This housing closes the outer end of a winch's gear train and carries its hand drive. Depths run from the joint face with the gear case; X and Y from the drum axis, Y up.

- Worm wheel: 98 mm journal ending 34 mm deep; teeth 105.2 mm across, 12 to 26 mm deep.
- Sun shaft's sealed bearing: 26 mm across, 35 to 43 mm deep.
- Upright worm, 27 mm across, at X 63.1, 19 mm deep, fitted from above. Its 16 mm foot bush seats at Y −25; its M32 × 1.5 top fitting, 14 mm long, at Y 90. It pushes down with 1.9 kN. An M5 screw at Y 80 locks the top fitting, and an M10 ball plunger at Y 66, on the side away from the drum axis, keeps the worm from creeping.
- Gear case: M5 threads at (40, 48), (−60, 33.3), (−83.8, −14.4), (−46.2, −59.3), (40, −48); 5 mm dowels at (53, −46), (−79.2, 11.6). Two counterbores in its face, 8 mm at (−75.3, −43.5) and 10 mm at (−50.2, 45.2), must be sealed from the grease.
- A flat cover, 50 mm deep, carries a brake. Its leads need a dry room.
- Grease is filled from outside.
- An oval plate, 27 × 12 mm, is held on the flank by two 2 mm rivets 21 mm apart.
- 300 a year, without dies.

The shape is hollow on both sides and has a tower, so I sand cast it in aluminium A356 with 1 degree of draft.

The 110 mm wheel pocket, the 98 mm journal bore and the bearing seat are all bored from the joint face in one set-up, which keeps them on one axis. A 6 mm floor behind the journal parts the grease from the dry room for the brake's leads.

The tower is 46 mm across with a 30.5 mm bore, so the 27 mm worm passes from above and about 7.7 mm of wall remains on the outside. Toward the gear case, the joint face cuts the tower flat up to Y 78, which leaves 3.75 mm, and only 3 mm beside the lowest 4 mm of the M32 thread. The bore stops at Y −25, and this floor carries the worm's thrust through the bush. The M32 thread is 16 mm deep, 2 mm more than the fitting needs.

Grease enters by an M10 hole in a boss on the cover side. From there a channel 6 mm wide and 5 mm deep, milled in the joint face, leads it to the gears. It runs down the middle of the boss's 12 mm neck, so that nearly 3 mm of wall is left on each side.

The model, in FreeCAD:

```python
"""Planet housing. Z runs along the drum axis: the joint face lies at z = -56, and depth runs from it toward -Z."""

from math import acos, atan2, cos, degrees, dist, hypot, pi, radians, sin, tan
import FreeCAD as App
import Part
from FreeCAD import Vector


def polar(r, angle, about=(0, 0)):
    return (about[0] + r * cos(radians(angle)), about[1] + r * sin(radians(angle)))


def swung(point, angle):
    return polar(hypot(*point), degrees(atan2(point[1], point[0])) + angle)


NOSE_TILT = 30
DRAFT = 1
HOUSING_Z = -106
CASE_Z = -56
SPOT = 1.5
SEAT = 0.015
SCREW_X = -120
ROD_OFFSET = 33
RODS = [(SCREW_X + ROD_OFFSET, 0), (SCREW_X - ROD_OFFSET, 0)]
BUSH_D = 16
BUSH_L = 5.5
CASE_SCREW_R, CASE_ANGLES = 67.5, (0, 55, 108, -108, -55)  # five screws
CASE_SCREWS = [polar(CASE_SCREW_R, a) for a in CASE_ANGLES]
HOUSING = [(52, 46, 12), (0, 0, 61), (-33, -10, 58), (52, -46, 12)]
LOBE = HOUSING[2][:2]
HOUSING_SCREWS = [(40, 48), polar(51, 122, LOBE), polar(51, 185, LOBE), polar(51, 255, LOBE), (40, -48)]
DOWELS = [(53, -46), polar(51, 155, LOBE)]
WORM_Z, TOWER_D, TOWER_TOP, TOWER_FOOT, LIP_D, LIP_H, FLAT_TOP = -75, 46, 90, -44, 54, 8, 78
TOWER_BLEND = [(30, 0, 21, 21), (53, 8, 30, 26), (62, 3, 25, 24.5), (74, 0, 21.5, 22)]  # sections where the tower flows into the housing
TOWER_BORE, TOWER_FLOOR, SOCKET_THREAD, SOCKET_DEPTH, LOCK_Y, LOCK_ANGLE = 30.5, -25, 32, 14, 80, 25
POCKET_D, JOURNAL_D, JOURNAL_Z, SHOULDER_Z = 110, 98, -90, -82.5
SUN_BEARING, SUN_BEARING_Z, SUN_LIP_D = (10, 26, 8), -99, 21  # sealed 6000
FILLER_AT, FILLER_BOSS_D, FILLER_Z = (-18, 68), 17, -100
PASSAGE, PASSAGE_W, PASSAGE_DEPTH = [FILLER_AT, (FILLER_AT[0], 48)], 6, 5  # the grease runs down the middle of the boss's neck
BADGE_OFFSET = 17
BADGE_Z = -81
RIVET_PITCH = 21
RIVET_HOLE_D = 1.98
PIN_D = 5
WORM_MODULE = 1.5
WHEEL_TEETH = 68
WORM_D = 24
WORM_HELIX = degrees(atan2(WORM_MODULE, WORM_D))
WORM_LEAD = pi * WORM_MODULE / cos(radians(WORM_HELIX))
WORM_X = WORM_LEAD / pi * WHEEL_TEETH / 2 + WORM_D / 2
DETENT_Y = 66
DETENT_THREAD = 10


def merged(shape):
    """A shape with the split faces and edges of each surface joined."""
    upgrade = Part.ShapeUpgrade.UnifySameDomain(shape)
    upgrade.build()
    return upgrade.shape()


def hull(circles, grow=0):
    """The outline round circles (x, y, r), listed anticlockwise."""
    pairs = list(zip(circles, circles[1:] + circles[:1]))
    normals = [degrees(atan2(b[1] - a[1], b[0] - a[0]) - acos((a[2] - b[2]) / dist(a[:2], b[:2]))) for a, b in pairs]
    edges = []
    for k, (a, b) in enumerate(pairs):
        start, span = normals[k - 1], (normals[k] - normals[k - 1]) % 360
        arc = [Vector(*polar(a[2] + grow, start + turn, a)) for turn in (0, span / 2, span)]
        edges.append(Part.Arc(*arc).toShape())
        edges.append(Part.LineSegment(arc[2], Vector(*polar(b[2] + grow, normals[k], b))).toShape())
    return Part.Wire(edges)


def discs(r, points):
    """Thin round plates on XY, for composing outlines."""
    return [Part.makeCylinder(r, 1, Vector(x, y, 0)) for x, y in points]


def rim(plate):
    """The outline of a thin plate that stands on XY."""
    return min(merged(plate).Faces, key=lambda face: face.CenterOfMass.z).OuterWire


def blended(outline, inner=2.5, outer=3):
    """An outline with its inside and outside corners rounded."""
    face = Part.Face(outline)
    for step in (inner, -inner - outer, outer):
        face = face.makeOffset2D(step)
    return face.Faces[0].OuterWire


def cone_side(near, far, target, centre, turn):
    """The line from near to far, swung round a vertical axis until far reaches the target."""
    sweep = degrees(
        atan2(target.y - centre.y, target.x - centre.x) - atan2(far.y - centre.y, far.x - centre.x)
    ) * turn % 360
    return Part.makeLine(near, far).revolve(centre, Vector(0, 0, turn), sweep)


def drafted(outline, start, end, radius=0):
    """An outline in XY, drawn from z = start to z = end and narrowing with the draft; a radius rounds its far end."""
    edges = outline.OrderedEdges
    corners = [vertex.Point for vertex in outline.OrderedVertexes]
    middles = [edge.valueAt((edge.FirstParameter + edge.LastParameter) / 2) for edge in edges]
    curved = [isinstance(edge.Curve, Part.Circle) for edge in edges]
    spans = list(zip(corners, middles, corners[1:] + corners[:1], curved))
    if sum(a.cross(m).z + m.cross(b).z for a, m, b, _ in spans) < 0:
        spans = [(b, m, a, is_arc) for a, m, b, is_arc in reversed(spans)]  # anticlockwise

    rise = Vector(0, 0, end - start)
    inset = abs(end - start) * tan(radians(DRAFT))
    sides = []
    for a, m, b, is_arc in spans:
        if is_arc:
            centre = Part.Arc(a, m, b).toShape().Curve.Center
            turn = 1 if (m - a).cross(b - m).z > 0 else -1
            inward = [(centre - p).normalize() * turn for p in (a, m, b)]
        else:
            centre, turn = None, 0
            inward = [Vector(a.y - b.y, b.x - a.x, 0).normalize()] * 3
        far = [p + rise + n * inset for p, n in zip((a, m, b), inward)]
        sides.append(((a, m, b), far, centre, turn))

    faces, near_edges, far_edges = [], [], []
    for k, (near, far, centre, turn) in enumerate(sides):
        first = sides[k - 1][1][2]
        if first.distanceToPoint(far[0]) > 1e-4:
            # an inside corner opens into a cone
            foot = near[0] + rise
            middle = foot + ((first + far[0]) * 0.5 - foot).normalize() * inset
            faces.append(cone_side(near[0], first, far[0], near[0], -1))
            far_edges.append(Part.Arc(first, middle, far[0]).toShape())
            first = far[0]
        if turn:
            faces.append(cone_side(near[0], far[0], far[2], centre, turn))
            near_edges.append(Part.Arc(*near).toShape())
            far_edges.append(Part.Arc(first, far[1], far[2]).toShape())
        else:
            faces.append(Part.Face(Part.makePolygon([near[0], near[2], far[2], far[0], near[0]])))
            near_edges.append(Part.LineSegment(near[0], near[2]).toShape())
            far_edges.append(Part.LineSegment(first, far[2]).toShape())
    faces += [Part.Face(Part.Wire(near_edges)), Part.Face(Part.Wire(far_edges))]

    shell = Part.makeCompound(faces)
    shell.sewShape()
    body = Part.makeSolid(shell)
    if radius:
        body = body.makeFillet(radius, [edge for edge in body.Edges if abs(edge.CenterOfMass.z - rise.z) < 1e-3])
    return body.translated(Vector(0, 0, start))


def badge_place():
    """The oval plate lies on the housing's straight flank, which leans with the draft."""
    a, b = HOUSING[1:3]
    normal = degrees(atan2(b[1], b[0]) - acos((a[2] - b[2]) / hypot(*b[:2])))
    return (
        App.Placement(Vector(0, 0, WORM_Z), App.Rotation(Vector(0, 0, 1), normal))
        * App.Placement(Vector(a[2], BADGE_OFFSET, 0), App.Rotation(Vector(0, 1, 0), 90 + DRAFT))
        * App.Placement(Vector(WORM_Z - BADGE_Z, 0, 0), App.Rotation())
    )


def housing_body():
    neck = Part.makeBox(12, 15, 1, Vector(FILLER_AT[0] - 12 / 2, FILLER_AT[1] - 15, 0))
    outline = rim(
        Part.Face(hull(HOUSING)).extrude(Vector(0, 0, 1))
        .fuse(discs(FILLER_BOSS_D / 2, [FILLER_AT]) + [neck])
    )
    dry_room = rim(Part.Face(hull(HOUSING, -6)).extrude(Vector(0, 0, 1)).cut(discs(7, HOUSING_SCREWS)))  # for the brake's leads
    profile = [
        (0, TOWER_FOOT - 3),
        (1 / 2, TOWER_FOOT - 3),
        ((TOWER_D - 6) / 2, TOWER_FOOT),
        (TOWER_D / 2, TOWER_FOOT + 8),
        (TOWER_D / 2, TOWER_TOP - LIP_H - 4),
        ((LIP_D - 2) / 2, TOWER_TOP - LIP_H + 2),
        (LIP_D / 2, TOWER_TOP),
        (0, TOWER_TOP),
    ]
    tower = Part.Face(
        Part.makePolygon([Vector(WORM_X + x, y, WORM_Z) for x, y in profile + profile[:1]])
    ).revolve(Vector(WORM_X, 0, WORM_Z), Vector(0, 1, 0), 360)
    sections = []
    for y, forward, half_x, half_z in TOWER_BLEND:
        ellipse = Part.Ellipse(Vector(0, 0, 0), max(half_x, half_z), min(half_x, half_z)).toShape()
        ellipse.Placement = App.Placement(
            Vector(WORM_X - forward, y, WORM_Z),
            App.Rotation(Vector(1, 0, 0), 90) * App.Rotation(Vector(0, 0, 1), 90 if half_z > half_x else 0),
        )
        sections.append(Part.Wire([ellipse]))
    boss_h = JOURNAL_Z - 6 - (SUN_BEARING_Z - 3)
    sun_boss = Part.makeCone(
        38 / 2, 38 / 2 - boss_h * tan(radians(DRAFT)), boss_h, Vector(0, 0, JOURNAL_Z - 6), Vector(0, 0, -1)
    )
    outside = merged(
        drafted(outline, WORM_Z, CASE_Z)
        .fuse(drafted(outline, WORM_Z, FILLER_Z - SPOT))
        .fuse(drafted(hull(HOUSING), WORM_Z, HOUSING_Z))
    )
    return (
        outside
        .cut(drafted(blended(dry_room), HOUSING_Z, JOURNAL_Z - 6, 2))
        .fuse(sun_boss)
        .fuse(tower)
        .fuse(Part.makeLoft(sections, True, False, False, 8))
    )


def housing_lobe():
    # The grease room in front of the rings
    room = rim(
        Part.makeCylinder(104 / 2, 1, Vector(*LOBE, 0)).cut(
            discs(7, HOUSING_SCREWS)
            + discs(7, DOWELS)
            # sealing lands round two of the case's counterbores
            + discs(9, [swung(RODS[0], NOSE_TILT), swung(CASE_SCREWS[2], NOSE_TILT)])
        )
    )
    return drafted(blended(room), CASE_Z, JOURNAL_Z, radius=2)


def case_bore(d, depth, at=(0, 0)):
    """A round tool that goes down from the joint face."""
    return Part.makeCylinder(d / 2, depth, Vector(*at, CASE_Z), Vector(0, 0, -1))


# the housing is the largest piece; the core of the grease room drops out
housing = max(housing_body().cut(housing_lobe()).Solids, key=lambda solid: solid.Volume)
rings = Part.makeCylinder(POCKET_D / 2, SHOULDER_Z - JOURNAL_Z, Vector(0, 0, JOURNAL_Z))
housing = (
    housing
    .fuse(rings)
    .cut(Part.makeBox(100, FLAT_TOP + 70, -CASE_Z, Vector(0, -70, CASE_Z)))
)

for d, depth in (
    (POCKET_D, CASE_Z - SHOULDER_Z),
    (JOURNAL_D, CASE_Z - JOURNAL_Z),
    (SUN_BEARING[1] - SEAT, CASE_Z - SUN_BEARING_Z),
    (SUN_LIP_D, 60),
):
    housing = housing.cut(case_bore(d, depth))
housing = (
    housing
    .cut([case_bore(5.5, 60, at) for at in HOUSING_SCREWS])
    .cut([case_bore(PIN_D + 0.02, 7, at) for at in DOWELS])
    .cut(case_bore(8.5, 60, FILLER_AT))
    .cut(Part.makeCylinder(FILLER_BOSS_D / 2, FILLER_Z - HOUSING_Z, Vector(*FILLER_AT, HOUSING_Z)))
    .cut(Part.makeCylinder(10 / 2, 14, Vector(*FILLER_AT, FILLER_Z)))
)

# grease passage
housing = housing.cut(
    Part.Face(hull([(x, y, PASSAGE_W / 2) for x, y in PASSAGE]))
    .extrude(Vector(0, 0, -PASSAGE_DEPTH))
    .translated(Vector(0, 0, CASE_Z))
)

for d, depth in (
    (SOCKET_THREAD, SOCKET_DEPTH + 2),
    (TOWER_BORE, TOWER_TOP - TOWER_FLOOR),
    (BUSH_D, TOWER_TOP - TOWER_FLOOR + BUSH_L + 3),
):
    housing = housing.cut(Part.makeCylinder(d / 2, depth, Vector(WORM_X, TOWER_TOP, WORM_Z), Vector(0, -1, 0)))

# lock screw and detent, square to the tower's axis
for angle, y, d in ((90 + LOCK_ANGLE, LOCK_Y, 5), (0, DETENT_Y, DETENT_THREAD)):
    x, z = polar(LIP_D / 2, -angle, (WORM_X, WORM_Z))
    out_x, out_z = polar(1, -angle)
    housing = housing.cut(Part.makeCylinder(d / 2, 14, Vector(x, y, z), Vector(-out_x, 0, -out_z)))

# rivet holes of the badge
badge = badge_place()
for side in (-1, 1):
    housing = housing.cut(
        Part.makeCylinder(
            RIVET_HOLE_D / 2,
            5,
            badge.multVec(Vector(side * RIVET_PITCH / 2, 0, 1)),
            badge.Rotation.multVec(Vector(0, 0, -1)),
        )
    )

result = merged(housing)
Part.show(result)
```
